- Small half of a servo's first compound gear. It joins a wheel and drives the next one, free on a shaft that turns slower.
- Datum: the gear's underside, z 0, which rests on a bronze flange.
- Joined wheel: z 0 to 1.0. Its hole is 4.04 mm, with fourteen keys that fit the gaps of a module 0.3 gear.
- Driven wheel: 46 teeth, module 0.3, 20°, shift −0.4; axis 9 mm away; z 1.3 to 3.0, with 0.15 mm of float. Ratio 46:14.
- Shaft: hardened, ground, 2.77 mm, right through. Its shoulder, 3.6 mm across with a 0.3 mm root fillet, rests on this part at z 3.1.
- Torque 0.08 N m at stall; about 3,100 rpm relative to the shaft.
- Greased. Quantity: 1,500 a year.

The bore is the delicate feature: it is a bearing with only 0.45 mm of steel between it and the tooth roots. Hardening could distort it, so the part is 42CrMo4 bar, already tempered, and the reamed 2.8 mm bore keeps its size. That gives 0.03 mm of play on the shaft.

Fourteen teeth with a +0.4 shift run the full 3.1 mm, so the hob passes straight through. Over the lowest 1 mm their tips are turned down to 4.05 mm. These stubs, 0.18 mm high, press lightly into the wheel's hole and lock with its keys, so torque doesn't depend on the press. The full teeth above cover the driven wheel at rest; when it floats right up, it stands 0.05 mm past them.

A 0.3 mm chamfer at the top of the bore clears the shaft's fillet. It leaves a thrust ring only 0.1 mm wide under the shoulder, acceptable because spur teeth give little end thrust.

The model, in CadQuery:

```python
"""First pinion."""

import math
import cadquery as cq

LEAD_IN = 0.3
PRESSURE_ANGLE, SHIFT, ROOT_ROUND = 20, 0.4, 0.5
MODULE, TEETH, BACKLASH = 0.3, 14, 0.02
TIP_D = MODULE * (TEETH + 2 + 2 * SHIFT)
ROOT_D = TIP_D - 4.5 * MODULE
LENGTH, COLLAR_D, COLLAR_L = 3.1, 4.05, 1
NICK = 0.1
BORE = 2.8


def tooth_gaps():
    """All the round-bottomed gaps of an involute gear, with a tooth on +x."""
    alpha, pitch_r = math.radians(PRESSURE_ANGLE), MODULE * TEETH / 2
    base_r, floor_r, top_r = pitch_r * math.cos(alpha), ROOT_D / 2, TIP_D / 2 + 0.04
    start_r = max(base_r, floor_r + ROOT_ROUND * MODULE)
    thickness = MODULE * (math.pi / 2 + 2 * SHIFT * math.tan(alpha)) - BACKLASH

    def flank(r, side):
        roll = math.acos(base_r / r)
        half = math.pi / TEETH - (thickness / (2 * pitch_r) + math.tan(alpha) - alpha - math.tan(roll) + roll)
        return r * math.cos(half), side * r * math.sin(half)

    middle_r = (start_r + top_r) / 2
    gap = (
        cq.Workplane("XY")
        .moveTo(*flank(top_r, -1))
        .threePointArc(flank(middle_r, -1), flank(start_r, -1))
        .threePointArc((floor_r, 0), flank(start_r, 1))
        .threePointArc(flank(middle_r, 1), flank(top_r, 1))
        .lineTo(top_r + MODULE, 0)
        .close()
        .extrude(LENGTH)
        .val()
    )
    return (
        cq.Workplane("XY")
        .polarArray(0, 180 / TEETH, 360, TEETH)
        .eachpoint(lambda loc: gap.moved(loc), True)
    )


def pinion_blank():
    """The teeth run right through; at the lower end they are turned down to the collar that the wheel is pressed on."""
    collar, tip = COLLAR_D / 2, TIP_D / 2
    return (
        cq.Workplane("XZ")
        .polyline([(0, 0), (collar - NICK, 0), (collar, 2 * NICK), (collar, COLLAR_L), (tip, COLLAR_L),
                   (tip, LENGTH - NICK), (tip - NICK, LENGTH), (0, LENGTH)])
        .close()
        .revolve(360, (0, 0, 0), (0, 1, 0))
        .cut(tooth_gaps())
    )


result = (
    pinion_blank()
    .faces(">Z")
    .workplane()
    .hole(BORE)
    .faces(">Z")
    .edges("%CIRCLE")
    .filter(lambda e: abs(2 * e.radius() - BORE) < 1e-4)
    .chamfer(LEAD_IN)
)
```
